We need the link between elbow and wrist of a palletizing arm. All sizes in mm, from the elbow axis and the link's middle plane. Right and left are as seen from the wrist end, looking back at the elbow.

At the elbow, two stub shafts stand on faces at ±85. Each has a foot 78 across, to be sunk 10, and an M16 screw. The lower arm's ears begin at ±88. The wrist pivot is 1,025 ahead, with the same stubs on faces at ±62 and ears from ±65.

A drive pin sits 360 behind, on a face 98 to the right that looks left: flange 90 × 16, six M8 on 70. Its rod pulls with up to 47 kN, at 28° to the link in the worst case, along a line 32 in front of that face.

A 34 conduit rises between the elbow stubs from below. Its leads leave through a 44 grommet, 790 ahead on the left; fitters must reach them midway. The conduit's clamp sits inside the left flank, 650 ahead and 34 up, on a pad 42 from the middle plane; two M5 screws, 24 apart along the link, hold it from outside. The wrist end carries 132 kg. The shoulder lifts every kilogram of this part. 300 a year.

Low weight and an open inside point to a hollow aluminium casting. Sand suits 300 a year, and a core forms the conduit's room.

The span is lightly stressed. Midway, 132 kg × 9.81 × 0.455 m = 590 N m gives only about 3 MPa in a box some 134 high with 11 mm over and under the core. The depth grows from about 97 at the wrist to 194 at the elbow, as the bending moment does.

The tail is the hard place. It must swing aside to reach the pin, so the rod bends it sideways as well. It is solid there, 57 × 116 at the neck, with an 8 mm blend into the boss. I estimate 120 MPa at peak against a yield of 165, to be tested.

No shaft crosses the elbow: the stubs sink into separate ears, and an opening 94 wide between them admits the conduit. Hatches of 60 × 40 in both flanks give access to the leads.

The model, in FreeCAD:

```python
"""Forearm. The wrist lies toward -y, right is +x and up is +z."""

import math

import FreeCAD as App
import Part
from FreeCAD import Vector

FOREARM = 1025
CRANK = 360
DRAFT = 1.5
STOCK = 3  # on faces that are machined
LEAD_IN = 0.8  # chamfer at the mouth of a seat
EDGE_BREAK = 0.5  # chamfer where a machined face meets the cast skin within reach of a hand
CLEARANCE = {3: 3.4, 4: 4.5, 5: 5.5, 6: 6.6, 8: 9, 10: 11, 12: 13.5, 16: 17.5, 20: 22}
FLANGE_SCREW_THREAD = 21
PITCH = {3: 0.5, 4: 0.7, 5: 0.8, 6: 1, 8: 1.25, 10: 1.5, 12: 1.75, 16: 2, 20: 2.5}
EYE_R = 55
DRIVE_PIN_FLANGE, DRIVE_PIN_HOLES = (90, 16), (70, 6)  # the drive rod pulls with up to 47 kN, so its two pins have a sunk flange
TAIL_FACE = 98
STUB_FOOT = (78, 10)
STUB_SEAT, STUB_THREAD = [STUB_FOOT], 16  # the screw is tightened to 70 kN
ELBOW_HALF, NOSE_HALF = 85, 62  # machined half widths of the forearm
FOREARM_ROWS = [(-1025, -58, 58, -48, 49, 14), (-830, -61, 61, -42, 78, 16), (-570, -64, 64, -24, 110, 18), (-340, -67, 67, -16, 139, 20), (-260, -79, 79, -16, 151, 24), (-90, -81, 81, -16, 174, 30),
                (40, -81, 81, -16, 178, 32), (120, -64, 82, -16, 164, 32), (190, -16, 112, -20, 140, 28), (250, 44, 150, -27, 110, 22), (305, 103, 160, -42, 74, 14), (360, 106, 158, -40, 30, 12)]  # the tail is sized for the drive rod's 47 kN
FOREARM_ROOM = [(-940, -44, 44, -33, 50, 14), (-830, -45, 45, -31, 67, 12), (-570, -46, 46, -13, 99, 12), (-430, -47, 47, -8, 116, 12), (-330, -53, 53, -5, 129, 14), (-240, -67, 67, -5, 142, 16),
                (-130, -68, 68, -4, 157, 22), (-50, -45, 45, -4, 163, 22), (40, -44, 44, -4, 164, 22), (110, -40, 64, 4, 149, 24), (190, 12, 98, 0, 120, 20), (262, 84, 132, -8, 82, 12)]
ELBOW_ROOM = [(-140, -65, 65, 30, 153, 22), (-60, -67, 67, 70, 160, 22), (40, -66, 67, 72, 162, 22), (115, -45, 66, 50, 145, 24)]  # over the ears
NOSE_ROOM = (20, 36)  # half width, radius
FOREARM_EAR_R, FOREARM_EAR_IN, NOSE_R, TAIL_OUT = 88, 47, 56, 170
ELBOW_MOUTH = [(-FOREARM_EAR_IN, -96, 6), (FOREARM_EAR_IN, -96, 6), (FOREARM_EAR_IN, 100, 36), (-FOREARM_EAR_IN, 100, 36)]  # between the ears, x and y; well rounded where the tail's load passes
PANEL_FACE, PANEL = 59, [(-850, -20, 14), (-365, 4, 22), (-365, 112, 22), (-850, 52, 14)]  # the sunk panel on each flank, y and z
HATCH_AT = (-522, 49)
HATCH = (60, 40, 16)
HATCH_SCREWS = 39
HATCH_FACE, HATCH_RECESS = 55, (104, 62, 24)
CABLE_EXIT = (-790, 20, 44)  # on the left flank
FOREARM_CLAMP = (-42, -650, 34)
CLAMP_SCREWS = [(0, 12), (0, -12)]
LEAN = math.tan(math.radians(DRAFT))


def side(x, y=0, z=0, way=1):
    """A placement square to a level pivot, looking along +x or -x."""
    return App.Placement(Vector(x, y, z), App.Rotation(Vector(0, 1, 0), Vector(0, 0, way), Vector(way, 0, 0), "ZXY"))


def shifted(plane, u, v, w):
    """The placement moved along its own axes."""
    return plane * App.Placement(Vector(u, v, w), App.Rotation())


def polar(radius, angle):
    return radius * math.cos(math.radians(angle)), radius * math.sin(math.radians(angle))


def ring(pcd, count):
    """Points on a bolt circle."""
    return [polar(pcd / 2, k * 360 / count) for k in range(count)]


def oblong(u0, u1, v0, v1, r=0):
    return [(u0, v0, r), (u1, v0, r), (u1, v1, r), (u0, v1, r)]


def corner(points, k):
    """A corner, the directions back and on from it, and half the angle between them."""
    at, last, following = [Vector(p[0], p[1], 0) for p in (points[k], points[k - 1], points[(k + 1) % len(points)])]
    back, on = (last - at).normalize(), (following - at).normalize()
    return at, back, on, back.getAngle(on) / 2


def outline(points):
    """A wire through corners (u, v) or (u, v, radius)."""
    bends = []
    for k, point in enumerate(points):
        r = point[2] if len(point) > 2 else 0
        at, back, on, half = corner(points, k)
        if r:
            middle = at + (back + on).normalize() * (r / math.sin(half) - r)
            bends.append((at + back * (r / math.tan(half)), middle, at + on * (r / math.tan(half))))
        else:
            bends.append((at,))
    return joined(bends)


def inset(points, d):
    """The rounded corners of a convex outline, moved inward by d."""
    moved = []
    for k, point in enumerate(points):
        at, back, on, half = corner(points, k)
        spot = at + (back + on).normalize() * (d / math.sin(half))
        moved.append((spot.x, spot.y, point[2] - d))
    return moved


def rounded_rectangle(w, h, r, u=0, v=0):
    return oblong(u - w / 2, u + w / 2, v - h / 2, v + h / 2, r)


def belt(circles):
    """The wire of a belt laid anticlockwise round circles (u, v, radius)."""
    ways = []
    for a, b in zip(circles, circles[1:] + circles[:1]):
        du, dv = b[0] - a[0], b[1] - a[1]
        ways.append(math.degrees(math.atan2(dv, du) - math.asin((b[2] - a[2]) / math.hypot(du, dv))) - 90)
    bends = []
    for k, (u, v, r) in enumerate(circles):
        sweep = (ways[k] - ways[k - 1]) % 360
        bends.append([Vector(u, v, 0) + Vector(*polar(r, ways[k - 1] + sweep * f), 0) for f in (0, 0.5, 1)])
    return joined(bends)


def joined(bends):
    edges = []
    for bend, following in zip(bends, bends[1:] + bends[:1]):
        if len(bend) == 3:
            edges.append(Part.Arc(*bend).toShape())
        if (bend[-1] - following[0]).Length > 1e-4:
            edges.append(Part.LineSegment(bend[-1], following[0]).toShape())
    return Part.Wire(edges)


def prism(wire, plane, lo, hi):
    body = Part.Face(wire).extrude(Vector(0, 0, hi - lo))
    return body.transformed(shifted(plane, 0, 0, lo).toMatrix())


def mound(points, plane, lo, hi, edge, draft):
    """A drafted pad that rises from lo to hi along the plane's normal, with a rounded top edge."""
    foot = outline(points).translated(Vector(0, 0, lo))
    top = outline(inset(points, abs(hi - lo) * math.tan(math.radians(draft)))).translated(Vector(0, 0, hi))
    body = Part.makeLoft([foot, top], True, True)
    if edge:
        body = body.makeFillet(edge, [e for e in body.Edges if all(abs(v.Z - hi) < 1e-4 for v in e.Vertexes)])
    return body.transformed(plane.toMatrix())


def turned(profile, plane=App.Placement()):
    """A body of revolution about the plane's normal, from corners (radius, height) or (radius, height, rounding)."""
    upright = App.Placement(Vector(0, 0, 0), App.Rotation(Vector(1, 0, 0), 90))
    face = Part.Face(outline(profile)).transformed(upright.toMatrix())
    return face.revolve(Vector(0, 0, 0), Vector(0, 0, 1), 360).transformed(plane.toMatrix())


def drum(r, lo, parting, hi, edge, plane):
    """A cast boss, drafted both ways from its parting."""
    return turned([(0, lo), (r - (parting - lo) * LEAN, lo, edge), (r, parting), (r - (hi - parting) * LEAN, hi, edge), (0, hi)], plane)


def rod(d, lo, hi, plane):
    return Part.makeCylinder(d / 2, hi - lo, Vector(0, 0, lo)).transformed(plane.toMatrix())


def seat(steps, plane, lead=LEAD_IN, above=STOCK + 6):
    """The room of a stepped bore (diameter, depth) behind a face, with its lead-in."""
    r = steps[0][0] / 2
    profile = [(0, above), (r + lead, above), (r + lead, 0), (r, -lead), (r, -steps[0][1])]
    for (_, start), (d, depth) in zip(steps, steps[1:]):
        profile += [(d / 2, -start), (d / 2, -depth)]
    return turned([*profile, (0, -steps[-1][1])], plane)


def drilled(points, d, depth, plane):
    """The rooms of equal holes behind a face."""
    return [rod(d, -depth, 0, shifted(plane, *p, 0)) for p in points]


def tapped(points, m, depth, plane):
    """The rooms of blind threads; the tap drill goes three pitches deeper and ends in its point."""
    core, deep = (m - PITCH[m]) / 2, depth + 3 * PITCH[m]
    profile = [(0, 0), (m / 2, 0), (m / 2, -depth), (core, -depth), (core, -deep), (0, -deep - 0.6 * core)]
    return [turned(profile, shifted(plane, *p, 0)) for p in points]


def eased(rows, count):
    """Rows at even steps, on curves that pass through the given ones and never overshoot them."""
    steps = [b[0] - a[0] for a, b in zip(rows, rows[1:])]
    rates = [[(v - u) / h for u, v in zip(a, b)] for a, b, h in zip(rows, rows[1:], steps)]
    slopes = [rates[0], *([2 * p * q / (p + q) if p * q > 0 else 0 for p, q in zip(a, b)] for a, b in zip(rates, rates[1:])), rates[-1]]
    out = []
    for i in range(count):
        s = rows[0][0] + i * sum(steps) / (count - 1)
        k = max(j for j in range(len(steps)) if rows[j][0] <= s + 1e-9)
        t, h = (s - rows[k][0]) / steps[k], steps[k]
        out.append([(1 + 2 * t) * (1 - t) ** 2 * a + t * (1 - t) ** 2 * h * p + t * t * (3 - 2 * t) * b + t * t * (t - 1) * h * q for a, b, p, q in zip(rows[k], rows[k + 1], slopes[k], slopes[k + 1])])
    return out


def trunk(rows, count, drafted=False):
    """A smooth link along y through rows (y, x0, x1, z0, z1, corner radius). If drafted, it leans both ways from its middle along x."""
    sections = []
    for s, x0, x1, v0, v1, r in eased(rows, count):
        if drafted:
            ridge = (x0 + x1) / 2
            a, b = (ridge - x0) * LEAN, (x1 - ridge) * LEAN
            points = [(x0, v0 + a, r), (ridge, v0), (x1, v0 + b, r), (x1, v1 - b, r), (ridge, v1), (x0, v1 - a, r)]
        else:
            points = oblong(x0, x1, v0, v1, r)
        station = App.Placement(Vector(0, s, 0), App.Rotation(Vector(1, 0, 0), 90))
        sections.append(outline(points).transformed(station.toMatrix()))
    return Part.makeLoft(sections, True, False, False, 8)


def blended(first, second, radius):
    """Two bodies united, with a casting's radius along the seam."""
    skins = [Part.Compound(s.Faces) for s in (first, second)]
    body = first.fuse(second)
    seam = []
    for e in body.Edges:
        at = Part.Vertex(e.valueAt(e.FirstParameter + 0.37 * (e.LastParameter - e.FirstParameter)))
        if all(skin.distToShape(at)[0] < 0.01 for skin in skins):
            seam.append(e)
    return body.makeFillet(radius, seam)


def cut(piece, *rooms):
    """Takes rooms, or lists of them, out of a piece."""
    for room in rooms:
        piece = piece.cut(room)
    return piece


def faced(plane, d):
    """The stock that comes off a round face."""
    return rod(d, 0, STOCK + 1, plane)


def drum_rim(plane, r, parting):
    """The rim of a cast boss on a level pivot, at the diameter that its draft leaves on that face."""
    return plane, 2 * (r - abs(plane.Base.x - parting) * LEAN)


def broken(rims):
    """What the chamfer mill takes off faced rims (plane, diameter)."""
    return [turned([(d / 2 - EDGE_BREAK - 1, 1), (d / 2 + 1, -EDGE_BREAK - 1), (d / 2 + 1, 1)], plane) for plane, d in rims]


def flange_rooms(face, steps, holes):
    """The recess for the flange of a pin, and the threads under it."""
    return [seat(steps, face), *tapped(ring(*holes), 8, FLANGE_SCREW_THREAD, shifted(face, 0, 0, -steps[0][1]))]


def forearm_body():
    nose = drum(NOSE_R, -NOSE_HALF - STOCK, 0, NOSE_HALF + STOCK, 3, side(0, -FOREARM))
    tail = drum(EYE_R, TAIL_FACE - STOCK, TAIL_OUT - 6, TAIL_OUT, 3, side(0, CRANK))
    body = blended(blended(trunk(FOREARM_ROWS, 36, True), nose, 3), tail, 8)
    body = body.fuse(drum(FOREARM_EAR_R, -ELBOW_HALF - STOCK, 0, ELBOW_HALF + STOCK, 3, side(0))).removeSplitter()
    for way in (1, -1):
        body = cut(body, mound(PANEL, side(0), way * (PANEL_FACE + 12), way * PANEL_FACE, 3, 20))
    for way in (1, -1):
        body = cut(body, mound(rounded_rectangle(*HATCH_RECESS, *HATCH_AT), side(0), way * (PANEL_FACE + 1), way * HATCH_FACE, 1.5, 20))
    return body


def forearm_room():
    room = trunk(FOREARM_ROOM, 36).fuse(trunk(ELBOW_ROOM, 8))
    room = room.fuse(prism(belt([(-FOREARM, 0, NOSE_ROOM[1]), (100 - FOREARM, 8, NOSE_ROOM[1])]), side(0), -NOSE_ROOM[0], NOSE_ROOM[0]))
    room = room.fuse(prism(outline(ELBOW_MOUTH), App.Placement(), -100, 24))
    room = room.fuse(prism(outline(rounded_rectangle(*HATCH, *HATCH_AT)), side(0), -PANEL_FACE - 1, PANEL_FACE + 1))
    room = room.removeSplitter()
    return cut(room, mound(rounded_rectangle(50, 52, 8, *FOREARM_CLAMP[1:]), side(0), FOREARM_CLAMP[0] - 10, FOREARM_CLAMP[0], 0, 10))


FOREARM_CLAMP_FACE = App.Placement(Vector(-PANEL_FACE, *FOREARM_CLAMP[1:]), App.Rotation(Vector(0, 0, 1), Vector(0, 1, 0), Vector(-1, 0, 0), "ZXY"))
FOREARM_RIMS = [drum_rim(side(way * half, y, way=way), r, 0) for half, y, r in ((ELBOW_HALF, 0, FOREARM_EAR_R), (NOSE_HALF, -FOREARM, NOSE_R)) for way in (1, -1)]

boss = side(TAIL_FACE, CRANK, way=-1)
arm = cut(forearm_body(), forearm_room(), faced(boss, 2 * EYE_R + 2), *flange_rooms(boss, [DRIVE_PIN_FLANGE], DRIVE_PIN_HOLES), rod(CABLE_EXIT[2], -PANEL_FACE - 1, 0, side(0, *CABLE_EXIT[:2])))
for way in (1, -1):
    ear, nose = side(way * ELBOW_HALF, way=way), side(way * NOSE_HALF, -FOREARM, way=way)
    arm = cut(arm, faced(ear, 2 * FOREARM_EAR_R + 2), seat(STUB_SEAT, ear), rod(STUB_THREAD, FOREARM_EAR_IN - ELBOW_HALF - 1, 0, ear))
    arm = cut(arm, faced(nose, 2 * NOSE_R + 2), seat(STUB_SEAT, nose), rod(STUB_THREAD, -NOSE_HALF, 0, nose))
    arm = cut(arm, drilled([(HATCH_SCREWS, 0), (-HATCH_SCREWS, 0)], 5, 12, side(way * HATCH_FACE, *HATCH_AT, way)))
arm = cut(arm, drilled(CLAMP_SCREWS, CLEARANCE[5], PANEL_FACE + FOREARM_CLAMP[0], FOREARM_CLAMP_FACE), broken(FOREARM_RIMS))

result = arm.removeSplitter()
Part.show(result)
```
